Four captive fasteners hold each heatsink down on M4 x 0.7 studs, so we need 400,000 a year of one common part.

They are driven from above with a T30 bit to 1.36 N m, down a clear way 10 mm across. The worst-loaded pair pull 665 N each.

Each passes through a 5.8 mm hole. At two places the hole is in a lip 1.4 mm thick, with a 7 mm bore below it; there the part must rise 4.2 mm when undone. At the other two it goes through 3.5 mm of washer and plate, with a pocket 7.6 mm wide underneath, and must rise at least 2 mm. In neither place may it come out, whichever way the unit is held.

The unit may be put down 0.5 mm out of place, and the threads must still start without crossing. The underside of each seat can be reached with a tool during assembly.

The part has to pass a 5.8 mm hole once and never come back. So a 5.4 mm shank is dropped in and its end is then flared to 6.6 mm. The flare begins 5.6 mm below the head, which gives 5.6 - 1.4 = 4.2 mm of rise in one seat and 5.6 - 3.5 = 2.1 mm in the other.

The flared mouth is a 5.2 mm funnel. With 0.2 mm of play in the hole it finds a stud 0.8 mm out. A plain 4.2 mm bore, up to 2.5 mm from the end, then lines the nut up before the 5.4 mm of thread begins.

The head is 8 mm across and 5.8 high, with a T30 recess 4 mm deep, including a wide lead-in. At 665 N the threaded shank sees 665 / 10.3 mm² = 65 MPa.

Cold heading in C10C forms head and recess without waste, and the soft steel can be flared. Drilling, tapping and nickel plating follow.

CAD program (CadQuery, mm):

```python
"""Nut. z = 0 is the face that bears. The shank's end is flared after fitting, which makes the nut captive and forms its funnel."""

import cadquery as cq

BASE_T = 4.5
MID_POCKET_DEPTH = 1.8
HEAD_D, HEAD_H, HEAD_EDGE, CUP_D, CUP_DEPTH = 8, 5.8, 0.3, 7, 1
TORX_A, TORX_B, TORX_FLUTE_R, TORX_TIP_R, TORX_DEPTH = 5.6, 4.05, 1, 0.3, 4  # ISO 10664 T30, with plain arcs for its lobes
THREAD_D, THREAD_PITCH = 4, 0.7
SHANK_D = 5.4
FLARE_D, FLARE_H = 6.6, 0.5
FUNNEL_D, MOUTH_D, MOUTH_DEPTH = 5.2, 4.2, 2.5  # a funnel and a plain bore line the nut up before the threads meet
MIDDLE_FLOAT = 3 * THREAD_PITCH  # the nut's rise where it goes through washer and plate
WASHER_T = 0.8
SHANK_L = WASHER_T + BASE_T - MID_POCKET_DEPTH + MIDDLE_FLOAT + FLARE_H


def torx():
    return (
        cq.Sketch()
        .circle(TORX_A / 2)
        .parray(TORX_B / 2 + TORX_FLUTE_R, 0, 360, 6)
        .circle(TORX_FLUTE_R, mode="s")
        .reset()
        .vertices()
        .fillet(TORX_TIP_R)
    )


def turned(*points):
    """Solid of revolution about z from (radius, z) points."""
    return cq.Workplane("XZ").polyline(points).close().revolve(360, (0, 0), (0, 1))


flared = True

funnel = (FUNNEL_D**2 + FUNNEL_D * MOUTH_D - 2 * MOUTH_D**2) / 3
spare = FLARE_H * (FLARE_D**2 - SHANK_D**2 - funnel) / (SHANK_D**2 - MOUTH_D**2)

nut = cq.Workplane("XY").circle(HEAD_D / 2).extrude(HEAD_H).edges("%CIRCLE").chamfer(HEAD_EDGE)
nut = nut.union(cq.Workplane("XY").circle(SHANK_D / 2).extrude(-(SHANK_L if flared else SHANK_L + spare)))
if flared:
    nut = nut.union(cq.Workplane("XY", origin=(0, 0, -SHANK_L)).circle(FLARE_D / 2).extrude(FLARE_H))
    nut = nut.cut(
        turned(
            (0, -SHANK_L),
            (FUNNEL_D / 2, -SHANK_L),
            (MOUTH_D / 2, FLARE_H - SHANK_L),
            (0, FLARE_H - SHANK_L),
        )
    )

mouth_top = MOUTH_DEPTH - SHANK_L
nut = nut.cut(
    turned(
        (0, mouth_top - SHANK_L),
        (MOUTH_D / 2, mouth_top - SHANK_L),
        (MOUTH_D / 2, mouth_top),
        (0, mouth_top + MOUTH_D / 2),
    )
)
nut = nut.cut(
    turned(
        (0, HEAD_H - CUP_DEPTH),
        (TORX_A / 2 + TORX_TIP_R, HEAD_H - CUP_DEPTH),
        (CUP_D / 2, HEAD_H),
        (0, HEAD_H),
    )
)
nut = nut.cut(cq.Workplane("XY").circle(THREAD_D / 2).extrude(2 * (HEAD_H + SHANK_L), both=True))
nut = nut.cut(cq.Workplane("XY", origin=(0, 0, HEAD_H)).placeSketch(torx()).extrude(-TORX_DEPTH))

result = nut
```
